The turning half of a drone's outrunner motor joins magnets, shaft and propeller. It runs at up to 4,600 rpm.

Heights in mm from the top of the upper bearing, whose inner ring is 10.6 across:
- Shaft: 8.03 in diameter at the joint, with a head 11 across that must bear on the part at +9.
- Propeller hub: 16 wide, seated at +9, with two M3 screws 22 apart.
- Magnet ring: 65.5 outside, from -12 to 0.
- The fixed coils reach up to +1.5 and out to 60 in diameter.
- Fixed spokes below end at -17.
- Cooling air rises past the coils and has to get out.
- Thrust 50 N, torque 1.4 N m.
- It must be fit for balancing.
- 1,800 a year.

Balance at 4,600 rpm depends on magnets and shaft sharing an axis. I turn the bell from aluminium and cut the magnet seat and the 8 mm shaft hole in one chucking.

The skirt is 68 mm across with a 1.2 mm wall round the magnets, which stop against a shoulder at their upper end. Its rim stays 1 mm above the fixed spokes. The floor is 2 mm thick and passes 1.5 mm over the coils.

In the middle, a boss 32 mm across rises to the propeller's seat. The shaft is pressed in there, 0.03 mm tight, and the two M3 threads get 6 mm. Below, a nose of 10.4 mm touches only the bearing's inner ring.

Six curved vents, 10 mm wide on a radius of 24 mm, are milled through the floor. The turning bell flings the air out through them, and the webs between them carry the torque from the skirt to the boss. The thrust does not cross them: it goes from the boss into the shaft's head.

CAD program (CadQuery, mm):

```python
"""Motor bell. z = 0 lies 32 below the top of the upper bearing."""

import math

import cadquery as cq

TOWER_TOP = 32
BEARING_BORE = 8
STATOR_Z = 21
STATOR_H = 10
BELL_D, BELL_WALL, BELL_RIM, BELL_TOP, BELL_BOSS_D, BELL_BOSS = 68, 1.2, 16, 37, 32, 41
BELL_VENT_R, BELL_VENT_W = 24, 10
BELL_GROOVE = (33, 1, 0.4)  # height, width, depth
HUB_SCREW_Y = 11


def level(z):
    return cq.Workplane("XY", origin=(0, 0, z))


def lathe(points):
    """A solid of revolution about z, from (radius, z)."""
    return cq.Workplane("XZ").polyline(points).close().revolve(360, (0, 0, 0), (0, 1, 0))


def bell_profile():
    r, bore, seat = BELL_D / 2, BEARING_BORE / 2, STATOR_Z + STATOR_H + 1
    return [(bore, TOWER_TOP), (5.2, TOWER_TOP), (5.2, 33), (8, 33), (8, 35), (r - 2.2, 35), (r - 2.2, seat), (r - BELL_WALL, seat), (r - BELL_WALL, BELL_RIM), (r, BELL_RIM), (r, BELL_TOP - 1.5),
            (r - 1.5, BELL_TOP), (BELL_BOSS_D / 2, BELL_TOP), (BELL_BOSS_D / 2, BELL_BOSS), (bore, BELL_BOSS)]


def bell_vent():
    """A curved slot with round ends, centred on +x."""
    a, end = math.radians(12), BELL_VENT_W / 2
    inner, outer = BELL_VENT_R - end, BELL_VENT_R + end
    c, s = math.cos(a), math.sin(a)
    tip_x, tip_y = BELL_VENT_R * c - end * s, BELL_VENT_R * s + end * c
    return (
        level(BELL_TOP)
        .moveTo(inner * c, -inner * s)
        .threePointArc((inner, 0), (inner * c, inner * s))
        .threePointArc((tip_x, tip_y), (outer * c, outer * s))
        .threePointArc((outer, 0), (outer * c, -outer * s))
        .threePointArc((tip_x, -tip_y), (inner * c, -inner * s))
        .close()
        .extrude(-2)
    )


bell = lathe(bell_profile())

z, width, depth = BELL_GROOVE
bell = bell.cut(level(z).circle(BELL_D / 2).circle(BELL_D / 2 - depth).extrude(width))

vent = bell_vent()
for k in range(6):
    bell = bell.cut(vent.rotate((0, 0, 0), (0, 0, 1), 60 * k))

screws = level(BELL_BOSS).pushPoints([(-HUB_SCREW_Y, 0), (HUB_SCREW_Y, 0)]).circle(3 / 2).extrude(-8)  # M3
bell = bell.cut(screws)

result = bell
```
